Background: a self-driving robot charges by backing against two sprung pins. This is the plate that a pin touches; 240 are needed a year.

Requirements:
- Carry 10 A at 58 V, outdoors, through thousands of dockings.
- The pin is flat, 14 mm across, and presses with 50 N. It may arrive 8 mm off to either side and 5 mm too high or too low.
- The neighbouring plate's centre is 48 mm away sideways, and at least 8 mm of air must stay between the two.
- Current leaves through the back, into the flat end of a 10 mm brass post with an M5 thread on the plate's centre line.
- The plate sits 1 mm deep in a plastic holder, and its face must stand at least 2 mm clear of that holder.
- Nothing may stick out of the face to catch the pin.

The pin's scatter sets the outline. Sideways it reaches 8 + 7 = 15 mm from the centre, and up or down 5 + 7 = 12 mm. A plate of 36 × 28 mm covers both with 2 to 3 mm to spare, and leaves 12 mm of air to its neighbour.

Brass conducts well and doesn't rust. Cut by laser from 4 mm sheet, the plate stands 3 mm out of its holder. The corners have a 4.5 mm radius, and tumbling takes the edges off so that the pin slides on cleanly.

One countersunk M5 hole in the middle keeps the screw head flush and pulls the back onto the post, metal on metal. The head is 11.2 mm across, so a centred 14 mm pin still lands on brass all round it. With the post's edge broken, the ring of contact is about 45 mm², so 10 A gives little more than 0.2 A/mm².

The part in build123d (millimetres):

```python
"""Charging pad."""

from build123d import *

CLEAR = {3: 3.4, 4: 4.5, 5: 5.5, 6: 6.6, 8: 9}
DOWN = (Align.CENTER, Align.CENTER, Align.MAX)


def hole(d, depth, lead=0):
    """A hole down from each current place, with a lead-in chamfer or countersink."""
    Cylinder(d / 2, depth, align=DOWN, mode=Mode.SUBTRACT)
    if lead:
        Cone(d / 2, d / 2 + lead, lead, align=DOWN, mode=Mode.SUBTRACT)


def countersunk(d, depth):
    """For an ISO 10642 screw."""
    hole(CLEAR[d], depth, (2.24 * d - CLEAR[d]) / 2)


PAD = (36, 28)
PAD_T = 4

with BuildPart() as pad:
    with BuildSketch():
        RectangleRounded(*PAD, 4.5)
    extrude(amount=PAD_T)
    with Locations((0, 0, PAD_T)):
        countersunk(5, PAD_T)

result = pad.part
```
